A robot reads labels on the floor and on the rack above it with two cameras, back to back on its vertical centre line. This piece holds both.

Datum: the floor plate's top, at the centre line; y to the sides.
- The downward camera's mounting face is at z = 85; the upward one sits close above it.
- Each camera is 42 mm square and has two M3 ears, 3 mm thick, at diagonal corners of a 24 x 54 mm rectangle.
- A glass disc, 92 mm across, lies on the floor plate in the middle and must stay clear.
- Linkage rods move at y = ±89 and beyond, from z = 49 up. The linkage comes within 41 mm in front, and a computer stands 60 mm behind.
- Screwed to the floor plate from above.
- 500 a year.

Both cameras can share one thin plate: turned over, the second camera's ears fall on the other diagonal. So four M3 threads in a 24 x 54 mm rectangle serve both, and the two mounting faces are only one sheet apart.

I fold a hat from 3 mm S235, 44 mm wide, just over the width of a camera. That leaves 19 mm to the linkage in front. The legs stand 136 mm apart inside, 22 mm clear of the glass on each side, and 18 mm inside the moving rods.

The feet turn outward to y = 89. At 3 mm high they lie far below the rods, and their screws at ±81 mm can be reached from above past the legs. Ear and sheet together are 6 mm, so an M3 x 6 screw ends flush and does not touch the camera on the other side. The bridge is zinc plated.

The part in CadQuery (millimetres):

```python
"""Camera bridge. Here x runs to the sides, where the brief has y; z = 0 is the floor plate's top."""

import cadquery as cq

FLOOR_Z = 20
FLOOR_T = 5
BED = FLOOR_Z + FLOOR_T
CAMERA_Z = 110
CAMERA_SHEET = 3
CAMERA_EARS = [(12, 27), (-12, -27)]
CAMERA_FOOT = 81

WIDTH = 44
HALF_IN = 68
HALF_OUT = CAMERA_FOOT + 8
HEIGHT = CAMERA_Z - BED
LEG_OUT = HALF_IN + CAMERA_SHEET
TOP = HEIGHT + CAMERA_SHEET


def bend_edges(body, corners):
    """The edges along y at the given (|x|, z) corners."""
    return body.edges("|Y").filter(
        lambda e: any(
            abs(abs(e.Center().x) - x) < 0.01 and abs(e.Center().z - z) < 0.01
            for x, z in corners
        )
    )


# A strip of sheet, bent at right angles.
bridge = (
    cq.Workplane("XZ")
    .polyline([
        (-HALF_OUT, 0),
        (-HALF_IN, 0),
        (-HALF_IN, HEIGHT),
        (HALF_IN, HEIGHT),
        (HALF_IN, 0),
        (HALF_OUT, 0),
        (HALF_OUT, CAMERA_SHEET),
        (LEG_OUT, CAMERA_SHEET),
        (LEG_OUT, TOP),
        (-LEG_OUT, TOP),
        (-LEG_OUT, CAMERA_SHEET),
        (-HALF_OUT, CAMERA_SHEET),
    ])
    .close()
    .extrude(WIDTH / 2, both=True)
)

# inside and outside of the bends
bridge = bend_edges(bridge, [(LEG_OUT, CAMERA_SHEET), (HALF_IN, HEIGHT)]).fillet(CAMERA_SHEET)
bridge = bend_edges(bridge, [(HALF_IN, 0), (LEG_OUT, TOP)]).fillet(2 * CAMERA_SHEET)

# foot screws and camera ears
result = (
    bridge
    .faces(">Z").workplane(origin=(0, 0, 0))
    .pushPoints([(-CAMERA_FOOT, 0), (CAMERA_FOOT, 0)])
    .hole(5.5)
    .faces(">Z").workplane(origin=(0, 0, 0))
    .rarray(2 * CAMERA_EARS[0][1], 2 * CAMERA_EARS[0][0], 2, 2)
    .hole(3)
)
```
